In a stepper's oil damper, this loose one-way valve lies against the piston's lower face. It must shut the piston's ports while the rod goes in, and let oil through freely while it comes out. Datum: the piston's axis and lower face.

- Six ports of 2.4 mm lie on a radius of 6.7 mm.
- A 1 mm bleed on a radius of 9.5 mm must always stay open.
- A hub 9.2 mm in diameter stands 1.5 mm out of the face and guides the valve. A 12 mm washer on its end keeps the valve on.
- The cylinder's bore is 24.9 mm.
- Pressure when shut: about 32 bar as a rule, and 45 bar at worst. The valve opens and shuts once a stride, 1.6 million times.
- It works in ISO 32 oil.
- Two per machine make 40,000 a year.

A flat ring is enough, since the oil itself moves it. The bore is 9.5 mm, which gives 0.15 mm of play a side on the hub. The outside is 17.4 mm. Centred, it overlaps the ports by 0.75 mm on the inside and 0.8 mm on the outside, and its rim stays 0.3 mm short of the bleed. Pushed fully to one side, it still covers every port and leaves the bleed open.

At 0.3 mm thick it is light and can lift 1.2 mm before it meets the washer. That opens about 65 mm² round its rim, against 27 mm² of ports, so the ports set the return flow.

Over a 2.4 mm port, 45 bar bends the ring with only about 90 MPa. Spring steel takes this and the repeated blows without dishing. The ring is blanked from hard strip and tumbled, because a burr would hold it off its seat.

The part in CadQuery (millimetres):

```python
"""Valve disc."""

import cadquery as cq

VALVE_D = 17.4
VALVE_BORE = 9.5
VALVE_T = 0.3

result = (
    cq.Workplane("XY")
    .circle(VALVE_D / 2)
    .circle(VALVE_BORE / 2)
    .extrude(VALVE_T)
)
```
